This piece closes the drone's belly, carries the parts above and forms the lower half of the camera's fork.

Datum: the camera's tilt axis, middle plane; distances back and up.
- Hatch: 34.5 mm wide, rear edge 60.7 back. Shell floor: 1 mm thick, top 0.6 up; ledges at 0.1 up cross the rear corners.
- Camera: 26.6 mm wide over its collars, on 5 mm trunnions.
- Fork's upper half, the bracket: meets this piece at axis height. Its deck lies 13.5 up, with screws 20.2 back at 10 either side, and 26.5 back, 14.2 left. A shelf of the shell lies on the deck, and the two forward screws pass through both.
- Video board: underside 3.3 up, screws 57 back at 13 either side. Its lens looks down 42 back.
- Servo: 8.2 mm thick, centred 9.4 up, 26 to 42 back; 1 mm lugs at its ends, 7.9 right.
- Tilt spring: 0.3 mm wire, on the left trunnion. Its leg runs back 3 down, and needs a rest 9 back against 0.3 N downward.
- Cables: the camera's flat cable crosses the fork's rear wall, 15.5 back, through a slot 7.6 wide. The video board's aerial, a 0.9 mm wire, comes out below, 53.8 back and 12.5 left.
- Floor: 12.7 down; stay 3 clear.

A thumb pushes up with 15 N. The electronics need air. 100,000 a year.

Parting the fork at the tilt axis lets the trunnions be laid in from above, and leaves only half-bores here, which a straight-opening mould can form. I use ABS.

The plate is 1.2 mm thick, with six ribs 1.5 mm high along its outside for stiffness. Two hooks at the rear reach over the shell's floor, and the deck's two forward screws close the front. Against the thumb, the plate's rear corners bear on the hatch's ledges.

Bosses of 3.1 mm rise to the video board and the deck. The servo rests on a rib, and two forked posts hold its lugs without screws. The downward lens looks through a 4.4 mm hole in a small turret.

The fork is hollow, with 0.9 mm walls; only the cheeks' outer faces are thicker, 1 mm over their raised caps and about 2 mm round them. Its cheeks have a radius of 8.6 mm, which leaves 4.1 mm to the floor. They stand 26.8 mm apart, 0.1 mm a side over the camera's collars. Eleven slots let air in. The three ringed coils are ornament.

The part in CadQuery (millimetres):

```python
"""Belly cover. The ribbed plate under the video board, running forward into the lower half of the camera's fork.

x to the right, y forward, z up from the floor; the camera's tilt axis lies at y = 73, z = 12.7."""

import math
import cadquery as cq

WALL = 1.0
THIN = 0.9
RIB = 0.9
DRAFT, RIB_DRAFT = 2, 0.75
GAP, PLAY = 0.1, 0.2  # between pieces at rest; what the half-bores have over the trunnions' diameter
LEAD_IN = 0.3
PILOT = 1.1
BOSS = 3.1
TILT_Y = 73
TILT_Z = 12.7
BELLY_Z = 12.3
HATCH_X, HATCH_REAR, HATCH_TOP = 17, 12.5, 27.3
VENT = (3, 1)
COVER_Z, NECK_Y, FORK_Y, FORK_X, SLOT_X = 11.5, 52.3, 57.5, 18.3, 13.4
CHEEK_R, CHEEK_X, CHEEK_CAP_R, CHEEK_CAP_X = 8.6, 19.1, 6.0, 21.3
CHEEK_RING = (7.2, 0.5)  # radius and height of the step between cheek and cap
COVER_RIBS, COVER_RIB_HIGH = (-7.5, -4.5, -1.5, 1.5, 4.5, 7.5), 1.5
COIL_X, COIL_Y, COIL_R, COIL_LONG, CROSS_COIL_Y, CROSS_COIL_R = 12.5, 28.8, 4.1, 22, 45.8, 3.8
FLOW_Y, TURRET, TURRET_Z = 31, (6.8, 6.2), 7.3
COVER_VENTS = [(x, y) for x in (-12.4, 12.4) for y in (44, 49)] + [(x, 15.2) for x in (-10, 10)] + [(x, 18) for x in (-6, 0, 6)] + [(x, 39.6) for x in (-6, 6)]
COVER_HOOKS = [(x, HATCH_REAR) for x in (-11.4, 11.4)]
VIDEO_Z, VIDEO, VIDEO_SCREWS = 16, (15.5, 13.8, 40.4), [(-13, 16), (13, 16)]
MODULE_SCREWS = [(-10, 52.8), (10, 52.8)]
DECK_SCREW = (-14.2, 46.5)
SERVO_Y, SERVO_Z, SERVO = 43, 22.1, (-4.6, 11.4, 16, 8.2)  # output axis; case from x, to x, long, thick
SERVO_LUG, CRADLE = (7.9, 1, 2.7), (3.4, 2.4, 4.5)  # x, thickness and length of its lugs; width and length of the two forked posts, and how far they hold a lug
CRADLE_POSTS = [(SERVO_LUG[0], SERVO_Y + 4 - SERVO[2] / 2 + s * (SERVO[2] / 2 + GAP + CRADLE[1] / 2)) for s in (-1, 1)]
TRUNNION = 5
SPRING_WIRE = 0.3
SPRING_R = 3
SPRING_LEGS = (2, 10)
RIBBON_SLOT, RIBBON_RISE = (7.6, 2.6), 12.5  # passes the flat cable's plug; height of the fork's notch over the tilt axis


def slope(degrees):
    return math.tan(math.radians(degrees))


def both(half):
    """The corners of a symmetric outline from those of its right half."""
    return [*half, *((-c[0], *c[1:]) for c in reversed(half) if c[0])]


def pairs(places):
    return [(s * p[0], *p[1:]) for p in places for s in (-1, 1)]


def rect(x0, x1, y0, y1, r=0):
    return [(x0, y0, r), (x1, y0, r), (x1, y1, r), (x0, y1, r)]


def centred(x, y, long, wide, r=0):
    return rect(x - long / 2, x + long / 2, y - wide / 2, y + wide / 2, r)


def outline(corners, z=0, inset=0):
    """A wire through corners (x, y, radius), moved in by inset, at height z."""
    if sum(a[0] * b[1] - b[0] * a[1] for a, b in zip(corners, [*corners[1:], corners[0]])) < 0:
        corners = corners[::-1]
    points, bends = [cq.Vector(c[0], c[1], z) for c in corners], []
    for k, corner in enumerate(corners):
        a, b = (points[k] - points[k - 1]).normalized(), (points[(k + 1) % len(points)] - points[k]).normalized()
        turn = math.atan2(a.cross(b).z, a.dot(b))
        tip = points[k] + cq.Vector(-a.y - b.y, a.x + b.x, 0) * (inset / (1 + a.dot(b)))
        radius = max(corner[2] - inset * math.copysign(1, turn), 0.25) if len(corner) > 2 and corner[2] else 0
        reach = radius * math.tan(abs(turn) / 2)
        bends.append((tip - a * reach, a, tip + b * reach))
    edges = []
    for (start, way, end), following in zip(bends, [*bends[1:], bends[0]]):
        if (end - start).Length > 1e-6:
            edges.append(cq.Edge.makeTangentArc(start, way, end))
        if (following[0] - end).Length > 1e-6:
            edges.append(cq.Edge.makeLine(end, following[0]))
    return cq.Wire.assembleEdges(edges)


def stack(corners, levels):
    """Feature: one outline lofted through levels (z, inset)."""
    return cq.Workplane(obj=cq.Solid.makeLoft([outline(corners, z, inset) for z, inset in levels], True))


def drafted(corners, z0, z1, inset=0, draft=DRAFT):
    """Feature: an outline at z0, extruded to z1 and narrowing by the draft (widening, if that is negative)."""
    return stack(corners, [(z0, inset), (z1, inset + abs(z1 - z0) * slope(draft))])


def pegs(places, d, z0, z1, draft=RIB_DRAFT):
    """Feature: round bosses or cored holes, d across at z0 and narrowing to z1 by the draft."""
    (low, r_low), (high, r_high) = sorted([(z0, d / 2), (z1, d / 2 - abs(z1 - z0) * slope(draft))])
    return cq.Workplane("XY").newObject([cq.Solid.makeCone(r_low, r_high, high - low, cq.Vector(x, y, low)) for x, y in places])


def bores(places, d, z0, z1):
    """Feature: straight round holes."""
    return cq.Workplane("XY", origin=(0, 0, z0)).pushPoints(places).circle(d / 2).extrude(z1 - z0)


def pilots(part, places, mouth, floor, d=PILOT):
    """Feature: cored pilot holes with a lead-in."""
    part = part.cut(bores(places, d, mouth, floor))
    return part.cut(pegs(places, d + 2 * LEAD_IN, mouth, mouth - LEAD_IN - 0.05, 45))


def turned(profile, plane, origin):
    """Feature: a profile, drawn on the plane, revolved about the plane's x axis."""
    return cq.Workplane(plane, origin=origin).polyline(profile).close().revolve(360, (0, 0, 0), (1, 0, 0))


def above(z):
    """All the room over a height."""
    return cq.Workplane("XY", origin=(0, 45, z)).box(60, 120, 40, centered=(True, True, False))


def fork_arms(wall):
    low = TILT_Z - CHEEK_R
    side = [(NECK_Y - 1.5 + 1.8 * wall, TILT_Z + 2), (NECK_Y - 0.5 + 1.8 * wall, COVER_Z + 0.35), (FORK_Y + 0.3 * wall, TILT_Z - 4.8 + wall), (TILT_Y - 2, low + 0.5 + 1.04 * wall), (TILT_Y - 2, TILT_Z + 2)]
    plan = both([(HATCH_X - 0.3, 45), (HATCH_X - 0.3, NECK_Y), (FORK_X, NECK_Y + 3), (FORK_X, 80)])
    arms = cq.Workplane("YZ").polyline(side).close().extrude(25, both=True)
    return arms.intersect(drafted(plan, TILT_Z + 2, TILT_Z - 20, wall - 2 * slope(1), 1))


def fork_body(wall=0):
    """The lower half of the camera's fork with its round cheeks; with wall, the room inside."""
    ring, step = CHEEK_RING
    outside = [(12, 0), (12, CHEEK_R), (CHEEK_X - 0.6, CHEEK_R), (CHEEK_X - 0.1, CHEEK_R - 0.6), (CHEEK_X - 0.06, ring), (CHEEK_X + step - 0.06, ring), (CHEEK_X + step, CHEEK_CAP_R), (CHEEK_CAP_X - 0.7, CHEEK_CAP_R), (CHEEK_CAP_X - 0.12, CHEEK_CAP_R - 0.6), (CHEEK_CAP_X, 1), (CHEEK_CAP_X, 0)]
    inside = [(12, 0), (12, CHEEK_R - wall), (FORK_X - wall - 0.2, CHEEK_R - wall), (FORK_X - wall - 0.1, CHEEK_CAP_R - wall - 0.4), (CHEEK_CAP_X - wall - 0.2, CHEEK_CAP_R - wall - 0.4), (CHEEK_CAP_X - wall - 0.1, 1), (CHEEK_CAP_X - wall - 0.1, 0)]
    fork = fork_arms(wall)
    for s in (-1, 1):
        fork = fork.union(turned([(s * x, r) for x, r in (inside if wall else outside)], "XZ", (0, TILT_Y, TILT_Z)))
    fork = fork.cut(above(TILT_Z + wall))
    return fork.cut(drafted(rect(-SLOT_X, SLOT_X, FORK_Y, 95, 1.5), TILT_Z + 2, TILT_Z - 20, 2 * slope(1) - wall, -1))


def coil(r, long, grooves=()):
    """Profile of a ringed ornament, along and across its axis."""
    rings = [p for g in grooves for p in ((g - 0.45, r), (g - 0.2, r - 0.5), (g + 0.2, r - 0.5), (g + 0.45, r))]
    end = [(long / 2 - 0.55 * r, r), (long / 2 - 0.2 * r, 0.75 * r), (long / 2 - 0.03 * r, 0.35 * r), (long / 2, 0)]
    return [*((-a, b) for a, b in reversed(end)), *rings, *end]


def cover_ornaments(wall=0):
    """The three coils and the lens turret; with wall, their hollows."""
    z, grooves = COVER_Z + (TILT_Z - COVER_Z) * wall / THIN, () if wall else (-6.6, -2.2, 2.2, 6.6)
    ornaments = turned(coil(CROSS_COIL_R - wall, COIL_LONG - 1 - 2 * wall, grooves), "XZ", (0, CROSS_COIL_Y, z))
    for x in (-COIL_X, COIL_X):
        ornaments = ornaments.union(turned(coil(COIL_R - wall, COIL_LONG - 2 * wall, grooves), "YZ", (x, COIL_Y, z)))
    return ornaments.union(drafted(centred(0, FLOW_Y, 2 * TURRET[0], 2 * TURRET[1], 3), TILT_Z + 1, TURRET_Z + wall, wall - 0.4, 8))


def cable_slot():
    """The flat cable's way through the fork's rear wall, in cover and bracket; it is open at their seam."""
    plan = rect(-RIBBON_SLOT[0] / 2, RIBBON_SLOT[0] / 2, FORK_Y - 1.6, FORK_Y + 1.4)
    return stack(plan, [(TILT_Z - RIBBON_SLOT[1], 0), (TILT_Z, -0.15), (TILT_Z + RIBBON_RISE, 0)])


def servo_cradle():
    """A rib under the servo and a forked post for each of its lugs; the rear post comes through the video board."""
    seat, top = SERVO_Z - SERVO[3] / 2, SERVO_Z - SERVO[3] / 2 + CRADLE[2]
    cradle = drafted(rect(SERVO[0] + 1, SERVO[1] - 1, VIDEO[2] + 0.7, VIDEO[2] + 0.7 + RIB), seat, COVER_Z + 0.3, draft=-RIB_DRAFT)
    for x, y in CRADLE_POSTS:
        cradle = cradle.union(stack(centred(x, y, *CRADLE[:2]), [(TURRET_Z, -0.16), (top - LEAD_IN, 0), (top, LEAD_IN)]))
        cradle = cradle.cut(stack(centred(x, y, SERVO_LUG[1] + GAP, 2 * CRADLE[1]), [(seat, 0), (top - LEAD_IN, -0.05), (top, -0.05 - LEAD_IN)]))
    room = cq.Workplane("XY", origin=(0, COIL_Y, COVER_Z + 0.3)).box(40, 60, 20, centered=(True, True, False))
    return cradle.intersect(room.union(cover_ornaments(THIN / 2)))


deck = HATCH_TOP - WALL - GAP
cover = (
    cq.Workplane("XY", origin=(0, HATCH_REAR, COVER_Z))
    .box(2 * HATCH_X, NECK_Y + 0.6 - HATCH_REAR, TILT_Z - COVER_Z, centered=(True, False, False))
    .edges("|Z and <Y")
    .fillet(3)
    .union(fork_body())
    .union(cover_ornaments())
    .cut(above(TILT_Z))
)
for x in COVER_RIBS:
    cover = cover.union(drafted(rect(x - 0.55, x + 0.55, HATCH_REAR + 0.5, NECK_Y + 2.6), COVER_Z + 0.3, COVER_Z - COVER_RIB_HIGH))
cover = (
    cover.union(drafted(rect(-5.3, 5.3, FLOW_Y - TURRET[1] - 3.5, FLOW_Y - 3), COVER_Z + 0.3, TURRET_Z + 1.6, draft=8))
    .union(pegs([(0, FLOW_Y)], 10.2, TURRET_Z + 0.3, TURRET_Z - 0.8, 10))
    .union(pegs([(0, FLOW_Y)], 8, TURRET_Z, TURRET_Z - 1.4, 15))
    .union(pegs(pairs([(6, FLOW_Y)]), 3, COVER_Z, TURRET_Z - 0.5, 3))
    .cut(fork_body(THIN))
    .cut(cover_ornaments(THIN))
    .cut(cable_slot())
    .cut(cq.Workplane("YZ", origin=(0, TILT_Y, TILT_Z)).circle((TRUNNION + PLAY) / 2).extrude(SLOT_X + 1.5, both=True))
    .cut(bores([(0, FLOW_Y)], 4.4, TURRET_Z + 2, TURRET_Z - 2))
    .cut(bores([(-COIL_X, COIL_Y - COIL_LONG / 2 + 1.4)], 2.6, TILT_Z + 1, TURRET_Z - 1))  # for the aerial
    .cut(cq.Workplane("XY", origin=(0, 0, COVER_Z - GAP)).pushPoints(COVER_VENTS).rect(VENT[1], VENT[0] - 0.4).extrude(TILT_Z + 1 - COVER_Z + GAP))
    .union(pegs(VIDEO_SCREWS, BOSS, VIDEO_Z, TILT_Z - 0.3, -RIB_DRAFT))
)
cover = pilots(cover, VIDEO_SCREWS, VIDEO_Z, VIDEO_Z - 3.7)
cover = (
    cover.union(pegs(pairs([(7.6, VIDEO[2] - 1.5)]), 1.8, VIDEO_Z, TILT_Z - 0.3, -RIB_DRAFT))
    .union(pegs([DECK_SCREW], BOSS, deck, TILT_Z - 0.3, -0.6))
    .union(pegs(MODULE_SCREWS, BOSS, deck, COVER_Z - 0.3, -0.6))
)
cover = pilots(cover, [*MODULE_SCREWS, DECK_SCREW], deck, deck - 5.6)
cover = cover.union(servo_cradle())
cover = cover.union(drafted(centred(-(SLOT_X + FORK_X) / 2, TILT_Y - SPRING_LEGS[1] + 1, FORK_X - SLOT_X - THIN, RIB), TILT_Z - SPRING_R - SPRING_WIRE / 2, TILT_Z - 5.7, draft=-RIB_DRAFT))  # the spring's leg bears on it
lip = BELLY_Z + WALL + GAP
for x, y in COVER_HOOKS:
    hook = [(y, TILT_Z - 0.3), (y + THIN, TILT_Z - 0.3), (y + THIN, lip + THIN), (y - 1.5, lip + THIN), (y - 1.5, lip + LEAD_IN), (y - 1.1, lip), (y, lip)]
    cover = cover.union(cq.Workplane("YZ", origin=(x, 0, 0)).polyline(hook).close().extrude(2, both=True))

result = cover
```
